Behind a clock's dial, a sealed capsule in a drum pushes against a spring. This part holds drum and capsule from behind and ties them to the ring that carries the works. Distances run backward from the ring's mid-plane.

- The ring has two flat seats, 129 mm apart and 22.4 mm wide, each ending at a ledge 0.5 mm behind the mid-plane. An M3 screw enters each from outside at 7 mm.
- Two case straps, their inner faces 129.6 mm apart, are fixed by M4 screws at 44 mm. They carry up to 30 N together.
- The drum's back is at 50 mm. Two M3 studs come through it 51.5 mm either side of the axis, and the capsule's M5 stud on the axis.
- The capsule pushes backward with 69 N. At 60 °C it pushes with 120 N more, which the two studs return.
- 12 mm is free behind the drum.
- 400 a year.

The load runs from the middle out to both sides, so the part is a U: a flat web behind the drum, with two legs reaching forward to the ring. It is laser cut from 3 mm C260 brass, 22 mm wide, and bent with a 3 mm inner radius, then polished and gilt. The M4 holes lie 1 mm from the bends, which would pull them oval, so they are drilled and tapped after bending.

The web is weakest at its centre, where the M5 hole leaves 17 mm. Taken as simply supported, it sees 69 × 126.6/4 + 120 × 103/4 = 5270 N mm. On a section modulus of 25.5 mm³ that is 207 MPa, which half-hard sheet bears.

Bending alone can't hold the fit in the ring. The legs are bent to 129.6 mm outside, which suits the straps, and their last 13 mm is milled to 128.96 mm. The tips are cut to length so that they butt on the ledges.

The capsule's stud screws into the web itself, so the capsule stays in place when it isn't pushing. The drum's studs pass through 3.4 mm holes.

CAD program (OpenSCAD, mm):

```openscad
// Rear cradle.

$fn = 96;

PLAY = 0.04;
RING_R = 67.5;
RING_BORE_R = 64.5;
RING_W = 26;
RING_SCREW_Y = 7;
FRAME_T = 3;
BAND_W = 22;
CRADLE_X = RING_BORE_R + 0.3;
LEDGE = 0.5;
REAR_CRADLE_Y = 53;
REAR_STRAP_SCREW = 44;
DRUM_STUDS = [[-51.5, 0], [51.5, 0]];
DRUM_Y = REAR_CRADLE_Y - FRAME_T;
BELLOWS_STUD = 5;  // M5, on the capsule's back: it passes the drum and screws into the rear cradle
CENTRE = [0, 0];
eps = 0.01;

// A rectangle from y = bottom to y = top, with its two upper corners rounded.
module rounded_top(half_w, bottom, top, r) {
    hull() {
        translate([-half_w, bottom])
            square([2 * half_w, top - r - bottom]);
        for (side = [-1, 1])
            translate([side * (half_w - r), top - r])
                circle(r = r);
    }
}

// A U whose web lies on z = 0 and whose legs run down into the ring.
module add_band(level, strap_screw, size) {
    leg = abs(level) - LEDGE;

    difference() {
        rotate([90, 0, 0])
            linear_extrude(height = BAND_W, center = true)
                difference() {
                    rounded_top(CRADLE_X, -leg, FRAME_T, 2 * FRAME_T);
                    rounded_top(CRADLE_X - FRAME_T, -leg - eps, 0, FRAME_T);
                }

        // reliefs
        for (side = [-1, 1])
            translate([side * (RING_BORE_R - PLAY / 2 + 1), 0, -leg])
                cube([2, BAND_W + 2 * eps, RING_W], center = true);

        // screws
        for (screw = [[3, RING_SCREW_Y], [size, strap_screw]])
            translate([0, 0, screw[1] - abs(level)])
                rotate([0, 90, 0])
                    cylinder(d = screw[0], h = 2 * RING_R, center = true);
    }
}

module cradle() {
    difference() {
        add_band(DRUM_Y, REAR_STRAP_SCREW, 4);

        for (p = DRUM_STUDS)
            translate([p[0], p[1], -eps])
                cylinder(d = 3.4, h = FRAME_T + 2 * eps);

        translate([CENTRE[0], CENTRE[1], -eps])
            cylinder(d = BELLOWS_STUD, h = FRAME_T + 2 * eps);
    }
}

cradle();
```
